We need an upright for the welded frame of a delivery robot. One stands ahead of the front bulkhead, and the same piece, turned half round, behind the rear one. It joins floor plate and top plate and stiffens the overhang.

Measured from the robot's centre and the floor:
- Floor plate's upper face at 35 mm, top plate's underside at 225 mm. Both are 3 mm thick, with a 4.2 x 20.2 slot across the centre line, 218 mm out.
- Bulkhead's outer face 159 mm out.
- The floor's upturned edges leave 74 mm between them.
- At the front, a 20 mm cross shaft passes 180 mm out, 110 mm up.
- At the rear, a pin seat with a 30 mm spigot sits on the centre line, 130 mm up. It brings 5 kN vertically, shock included.
- Two 3 mm cables pass through a 16 mm grommet on the centre line, 65 mm up.

Indoor use; 400 a year.

The strut has to carry 5 kN from the pin seat into two plates and a bulkhead, so I make it an angle: a face across the robot that holds the seat, and a leg that runs back to the bulkhead as a shear web. It is laser-cut from 4 mm S235 and bent once, which suits welding to the frame.

The face is 66 mm wide and clears the floor's edges by 4 mm a side. Beside the 30.2 mm seat hole, 35.8 x 4 = 143 mm² remains, so 5 kN gives 35 MPa. The leg reaches 61 mm from the outer face and meets the bulkhead.

A tenon 20 mm wide and 3 mm long at top and bottom drops into the slots and locates the strut for welding. The leg has a 24 mm hole, which clears the cross shaft by 2 mm all round. Every strut gets all the holes, so one piece serves both ends.

The model, in FreeCAD:

```python
"""Keel strut. The front one, about the robot's centre, with the front toward -x; z = 0 is the floor plate's upper face, 35 above the floor. Its leg is a shear web to the bulkhead, and passes the cross shaft; the rear one takes the pin seat"""

import FreeCAD as App
import Part
from FreeCAD import Vector
from math import sqrt

COVER_T = 2
SKIRT_Z = 35
LEDGE_Z = 230
BUMPER_Z = 65
PIVOT_X = -180
PIVOT_Z = 110
BEAM_Z = 130
PIN_D = 20
PAN_T = 3
WALL_T = 4
WELD_GAP = 0.2
FLOOR_Z, FRAME_Z = SKIRT_Z, LEDGE_Z - COVER_T
WALL_TOP = FRAME_Z - PAN_T
TENON = 20
TUB_X = 155
STRUT_X = 216
STRUT_W = 66
SEAT_PILOT = 30
KEEL_HOLE_Z = BUMPER_Z
GROMMET_D = 16


def bent(end, corner, foot, t, r):
    """Section of a sheet bent once: from end along -x to the corner, then along -y to foot. These lie on its outer face, r is the inside radius."""
    cx, cy = corner.x + r + t, corner.y - r - t

    def arc(radius):
        d = radius / sqrt(2)
        return [Vector(cx, cy + radius, 0), Vector(cx - d, cy + d, 0), Vector(cx - radius, cy, 0)]

    outer, inner = arc(r + t), arc(r)
    end_in, foot_in = end - Vector(0, t, 0), foot + Vector(t, 0, 0)
    edges = [
        Part.LineSegment(end, outer[0]),
        Part.Arc(*outer),
        Part.LineSegment(outer[2], foot),
        Part.LineSegment(foot, foot_in),
        Part.LineSegment(foot_in, inner[2]),
        Part.Arc(*reversed(inner)),
        Part.LineSegment(inner[0], end_in),
        Part.LineSegment(end_in, end),
    ]
    return Part.Face(Part.Wire([e.toShape() for e in edges]))


x, y, high = -STRUT_X - WALL_T, STRUT_W / 2, WALL_TOP - FLOOR_Z

section = bent(Vector(-TUB_X - WALL_T, y, 0), Vector(x, y, 0), Vector(x, -y, 0), WALL_T, WALL_T)
part = section.extrude(Vector(0, 0, high))
tenons = Part.makeBox(WALL_T, TENON, high + 2 * PAN_T, Vector(x, -TENON / 2, -PAN_T))
part = part.fuse(tenons).removeSplitter()

holes = []
for z, d in ((BEAM_Z, SEAT_PILOT + WELD_GAP), (KEEL_HOLE_Z, GROMMET_D)):
    holes.append(Part.makeCylinder(d / 2, 3 * WALL_T, Vector(x - WALL_T, 0, z - FLOOR_Z), Vector(1, 0, 0)))
holes.append(Part.makeCylinder(PIN_D / 2 + 2, 3 * WALL_T, Vector(PIVOT_X, y + WALL_T, PIVOT_Z - FLOOR_Z), Vector(0, -1, 0)))

result = part.cut(holes)
Part.show(result)
```
